A robot joint's drive electronics need a cover that keeps out carton dust and survives knocks.

Datum: on the joint's axis, z = 0 at the tops of four posts, with z outward.

- Posts: M4 threads, on a 104 mm circle at 45°.
- Housing rim: a barrel of 95 mm radius and a nose of 70 mm radius centred at x = 68, joined by tangents. The rim is 7 mm wide.
- The rim lies in a plane that crosses the axis at z = −82.5 and slopes 16°, lower toward the nose. A foam gasket on it is 2 mm thick, and is to be squeezed to 1.4.
- Wires over the board reach z = 7.
- Pallet stacks pass outside: nothing above z = 25.
- A fitter takes it off with a hex key.
- 800 a year, with tooling to be paid back in three years.

This is a thin shell with a sloping rim, a rounded crown and four deep screw seats. Three years bring 2,400 of them, enough to carry a simple two-part mould, so I have it moulded in ABS, which takes knocks well.

The wall is 3 mm. The wires reach z = 7, so the crown's underside is at 7.5 and its top at 10.5. The sides lean in by 4 mm from rim to crown. Because the rim slopes, that is about 1.7° of draft at the nose and 3.5° on the short side, and the part leaves the mould without slides.

The posts are below the crown, so four wells sink down to them. Each has a 2.5 mm floor that rests on its post. The posts, not the foam, therefore stop the cap, and the gasket is squeezed to 1.4 mm each time. The screw heads lie inside the wells, out of the way of passing cartons. A 17 mm radius rounds the crown's edge.

The model, in CadQuery:

```python
"""Large cap. Here z counts from the joint's output face: the tops of the posts, z = 0 in the brief, lie at z = 279.5."""

import math
import cadquery as cq

CLEARANCE = {3: 3.4, 4: 4.5, 5: 5.5, 6: 6.6, 8: 9, 10: 11, 12: 13.5, 14: 15.5, 20: 22}
BUTTON_HEAD = {3: 5.7, 4: 7.6, 5: 9.5, 6: 10.5}
SEAM_SQUEEZED = 1.4
SEAM_SLANT = 16
CAP_WALL = 3
CAP_TAPER = 4
BOARD_T = 1.6
READER_T = 9
SINK_T = 5
THERMAL_SQUEEZED = 0.4


class Motor:
    """What sits on a rotor shaft."""

    def __init__(self, bearing, seal, brake, screw, post_pcd):
        self.bearing = bearing  # bore, outside, width
        self.seal = seal  # outside, width
        self.brake = brake  # outside, height, bolt circle
        self.screw = screw
        self.post_pcd = post_pcd

    disc_z = property(lambda motor: motor.brake[1] + READER_T + 0.5)  # the heat sink's levels, from the brake's seat
    sink_top = property(lambda motor: motor.disc_z + SINK_T)


class Joint:
    """One size of joint. z runs from the output face to the cap; the branch points to -x, the nose to +x."""

    def __init__(self, d, nose, seam, top, race, gear, stator, upper_post, motor):
        self.d = d
        self.nose = nose  # radius, and how far its centre lies off the axis
        self.seam = seam
        self.top = top
        self.race = race  # two-row angular contact roller bearing: its z, width, track diameter, half a roller's diagonal, pitch of the rows
        self.gear = gear  # strain wave set: length, ring width, cup diameter, boss diameter, boss height
        self.stator = stator  # outside, core length, winding head, rotor diameter
        self.upper_post = upper_post
        self.motor = motor

    r = property(lambda j: j.d / 2)
    race_top = property(lambda j: j.race[0] + j.race[1])
    gear_top = property(lambda j: j.race_top + j.gear[0])
    seal_z = property(lambda j: j.gear_top + 2)
    bearing_z = property(lambda j: j.seal_z + j.motor.seal[1] + 2)
    bearing_top = property(lambda j: j.bearing_z + j.motor.bearing[2])
    core_z = property(lambda j: j.bearing_top + 2)
    core_top = property(lambda j: j.core_z + j.stator[1])
    plate_z = property(lambda j: j.core_top + j.stator[2] + 2)
    brake_z = property(lambda j: j.plate_z + j.motor.bearing[2] + 2)
    board_z = property(lambda j: j.brake_z + j.motor.sink_top + THERMAL_SQUEEZED)
    well_z = property(lambda j: j.board_z + BOARD_T + j.upper_post)


MAIN = Motor(bearing=(35, 55, 10), seal=(50, 7), brake=(93.5, 19, 85), screw=4, post_pcd=104)
LARGE = Joint(d=190, nose=(70, 68), seam=197, top=290, race=(8, 28, 144, 5.6, 12), gear=(75, 25, 147, 96, 18),
              stator=(136, 68, 8, 92), upper_post=20, motor=MAIN)


def egg(j, z, inset=0):
    """Plan of a housing: the barrel and its nose, joined by tangents."""
    r, nose, reach = j.r - inset, j.nose[0] - inset, j.nose[1]
    c = (r - nose) / reach
    s = math.sqrt(1 - c * c)
    return (
        cq.Workplane("XY", origin=(0, 0, z))
        .moveTo(r * c, r * s)
        .threePointArc((-r, 0), (r * c, -r * s))
        .lineTo(reach + nose * c, -nose * s)
        .threePointArc((reach + nose, 0), (reach + nose * c, nose * s))
        .close()
    )


def post_spots(motor, z):
    return cq.Workplane("XY", origin=(0, 0, z)).polarArray(motor.post_pcd / 2, 45, 360, 4)


def cap_body(j, inset=0):
    """The cap as a solid, from the slanting seam to its rounded crown."""
    slant = math.radians(SEAM_SLANT)
    seam_plane = cq.Plane(
        origin=(0, 0, j.seam),
        xDir=(math.cos(slant), 0, -math.sin(slant)),
        normal=(math.sin(slant), 0, math.cos(slant)),
    )
    above = cq.Workplane(seam_plane).workplane(offset=SEAM_SQUEEZED).rect(3 * j.d, 3 * j.d).extrude(j.top)
    stub = egg(j, 0, inset).extrude(j.top).cut(above)
    seam = stub.faces(">Z").val().outerWire()
    crown = egg(j, j.top - inset, inset + CAP_TAPER).val()
    return (
        cq.Workplane(obj=cq.Solid.makeLoft([seam, crown], True))
        .faces(">Z")
        .edges()
        .fillet(round(j.d / 11) - inset)
    )


def cap_wells(j, wall=0):
    """The screw wells as solids: their hollow, or with wall their outside."""
    d, z = BUTTON_HEAD[j.motor.screw] + 1 + 2 * wall, j.well_z + (0 if wall else CAP_WALL - 0.5)
    top = j.top + (-1 if wall else 1)
    well = (
        cq.Workplane("XZ")
        .polyline([(0, z), (d / 2, z), ((d + 0.07 * (top - z)) / 2, top), (0, top)])
        .close()
        .revolve(360, (0, 0), (0, 1))
        .val()
    )
    return post_spots(j.motor, 0).eachpoint(lambda spot: well.moved(spot))


j = LARGE

screw_holes = post_spots(j.motor, j.well_z).circle(CLEARANCE[j.motor.screw] / 2).extrude(j.top - j.well_z)

cap = (
    cap_body(j)
    .cut(cap_body(j, CAP_WALL))
    .union(cap_wells(j, 2))
    .cut(cap_wells(j))
    .cut(screw_holes)
)

result = cap
```
